Job: a water connection of a small pressurised heater, leading up from the tank's domed top through the housing. Two per heater, 100,000 a year.

All heights run down from the upper sealing face; the axis is vertical.
- Hose or valve: G1/2 male (ISO 228), 13 mm of thread, sealed by a flat washer 18.5 × 12 mm.
- Plastic tube holder, pushed in from above: lip 15.6 mm across and 2 mm thick, flush with the face; body 14.28 mm, to 15 mm down. Its 12 mm tube runs on into the tank.
- Trim collar: bore 20.88 mm, grips from 20.5 to 23.5 mm.
- Rubber grommet: bore 20.7 mm, from 25.5 to 31 mm.
- Tank: a stainless pad with a 16 mm hole, tilted 21.5°; its face meets the axis at 46.5 mm.
- 0.75 MPa, water to 65 °C, tightening by spanner.

It joins a stainless pad and carries hot water, so it is 304 stainless, welded on. Pipe saves drilling a solid bar from end to end.

The stock is 21.3 mm outside, which squeezes the grommet by 0.3 mm all round. The wall is 4 mm, leaving a 13.3 mm bore. Ordinary pipe with a wall near 2.6 mm has a bore of 16 mm, too wide to hold the tube holder.

The saw cuts the foot at 21.5°, so the pipe stands upright on the tilted pad. The other end is turned to 20.955 mm as far as 24 mm down, for thread and collar, with a 1.2 mm chamfer to start the nut.

Inside, a 14.2 mm seat, 16 mm deep, grips the holder by 0.08 mm, and a recess of 15.8 × 2 mm takes its lip. Under the thread's root 2.2 mm of wall remains, and 1.4 mm at the recess.

The model, in CadQuery:

```python
"""Nipple. Sealing face on z = 0; the foot is mitred to stand upright on its pad."""

from math import asin, cos, degrees, hypot, radians, sin, sqrt
import cadquery as cq

G12 = 20.955
PORT_X = 50
PORT_Y = 40
PORT_Z = 353
NIPPLE_D, NIPPLE_WALL, NIPPLE_NECK = 21.3, 4, 24  # 1/2 inch pipe, turned as far as the collar grips
NIPPLE_SEAT, RECESS_D, RECESS_H, LEAD_IN = 14.2, 15.8, 2, 1.2
INSERT_L = 15
TANK_Y = 9
CROWN_R = 160
CROWN_Z = 317
PORT_PAD_T = 2.66
PORT_FLAT = 50
FLAT_RISE = sqrt(CROWN_R**2 - (PORT_FLAT / 2) ** 2)
PORT_TILT = degrees(asin(hypot(PORT_X, PORT_Y - TANK_Y) / (FLAT_RISE + PORT_PAD_T)))
NIPPLE_L = PORT_Z - CROWN_Z + CROWN_R - (FLAT_RISE + PORT_PAD_T) * cos(radians(PORT_TILT))


def section(*points):
    """Half section in r and z, to be revolved."""
    return cq.Workplane("XZ").polyline(points).close()


r, pipe, long = G12 / 2, NIPPLE_D / 2, NIPPLE_L + NIPPLE_D / 2
tilt = radians(PORT_TILT)
mitre = cq.Plane(origin=(0, 0, -NIPPLE_L), xDir=(cos(tilt), 0, -sin(tilt)), normal=(sin(tilt), 0, cos(tilt)))
foot = cq.Workplane(mitre).rect(2 * NIPPLE_D, 2 * NIPPLE_D).extrude(-2 * NIPPLE_D)

nipple = (
    section((0, -long), (pipe, -long), (pipe, -NIPPLE_NECK - 1), (r, -NIPPLE_NECK), (r, -LEAD_IN), (r - LEAD_IN, 0), (0, 0))
    .revolve(360, (0, 0, 0), (0, 1, 0))
    .cut(foot)
    .faces(">Z").workplane(origin=(0, 0, 0))
    .cboreHole(NIPPLE_D - 2 * NIPPLE_WALL, RECESS_D, RECESS_H)
    .faces(">Z").workplane(origin=(0, 0, 0))
    .hole(NIPPLE_SEAT, INSERT_L + 1)
)

result = nipple
```
